A screw jack that swings a loaded arm is anchored to the vehicle's frame by a 16 mm pin, and a pair of these parts holds the pin, one on each side of the jack's eye. The middles of the two plates are 43 mm apart, and the eye can float 3 mm to each side on the pin. Taking the pin's axis as datum, the frame's floor plate lies 62 mm below and the side of a welded rail 22 mm behind; the rail is 80 mm high and stands on that plate. The pin's 40 mm flange is held by two M4 screws, 13.5 mm above and below the axis. The jack pushes and pulls roughly level, with up to 20 kN on the pair, and tilts a few degrees as it works. 240 a year.

With the eye in the middle, each lug takes 10 kN; with the eye 3 mm off, the nearer one takes 20 x (21.5 + 3) / 43 = 11.4 kN. In 10 mm S355 plate, a 16 mm hole then bears 11,400 / (16 x 10) = 71 MPa. In front of the hole 11 mm of steel remains, so tear-out shear is 11,400 / (2 x 11 x 10) = 52 MPa.

The plate reaches down to the floor and back to the rail, and is welded along both edges. The level force then goes into the rail close to its own height and doesn't bend a tall post. The corner between the two edges is cut off by 10 mm, which clears the weld at the rail's foot. A fillet along the rail has no room: the pin's flange ends 2 mm short of the rail, so a 4 mm fillet would run 2 mm under it and keep it from seating. The rail edge therefore has a 45 degree bevel, 4 mm deep from both faces, which leaves 2 mm of the edge to stand against the rail. The weld fills the bevels and is ground flush on the flange's side and on the eye's, where the eye ends just 3 mm short of the rail and can float to 1 mm from the plate.

The profile is laser cut, and the bevels are then milled. The pin's holes are reamed in line through each pair after welding, because welding would pull them out of line. Both mouths have a small lead-in.

Only one lug of a pair needs the M4 holes for the flange, but all have them, so there is one part to stock.

The model, in OpenSCAD:

```openscad
// Jack lug.

$fn = 96;

BASE_Z = 62;
BASE_T = 6;
FLOOR_Z = BASE_Z + BASE_T;
RAIL_Y = 252;
PIN_D = 16;
PIN_SCREW_R = 13.5;
JACK_Y = -230;
JACK_Z = 130;
EYE_R = 20;
JACK_LUG_T = 10;
WELD_BEVEL = 4;  // the weld along the rail is ground flush, since the pin's flange lies over it

PIN_SCREWS = [[0, -PIN_SCREW_R], [0, PIN_SCREW_R]];

rail = -RAIL_Y - JACK_Y;
floor_y = FLOOR_Z - JACK_Z;
top_y = 22;
corner_r = 14;
lead_in = 0.5;
eps = 0.01;

// The plate's flat shape, with only the top corner away from the rail rounded.
module outline() {
    sharp = [
        [rail, top_y],
        [rail, floor_y + 10],
        [rail + 10, floor_y],
        [EYE_R - 3, floor_y]
    ];
    hull() {
        polygon(sharp);
        offset(r = corner_r) offset(delta = -corner_r)
            polygon(concat(sharp, [[EYE_R, top_y]]));
    }
}

// Through holes at points of a face.
module holes(points, diameter, thickness) {
    for (point = points)
        translate([point[0], point[1], -eps])
            cylinder(h = thickness + 2 * eps, d = diameter);
}

// A pin's or bush's seat through a plate, with a lead-in on both sides.
module reamed(diameter, thickness) {
    r = diameter / 2;
    translate([0, 0, -eps])
        cylinder(h = thickness + 2 * eps, r = r);
    translate([0, 0, -eps])
        cylinder(h = lead_in + eps, r1 = r + lead_in + eps, r2 = r);
    translate([0, 0, thickness - lead_in])
        cylinder(h = lead_in + eps, r1 = r, r2 = r + lead_in + eps);
}

// Bevels along both edges of the rail side.
module weld_bevels() {
    side = WELD_BEVEL * sqrt(2);
    for (z = [0, JACK_LUG_T])
        translate([rail, 0, z])
            rotate([0, 45, 0])
                cube([side, 200, side], center = true);
}

difference() {
    linear_extrude(JACK_LUG_T) outline();
    weld_bevels();
    reamed(PIN_D, JACK_LUG_T);
    holes(PIN_SCREWS, 4, JACK_LUG_T);
}
```
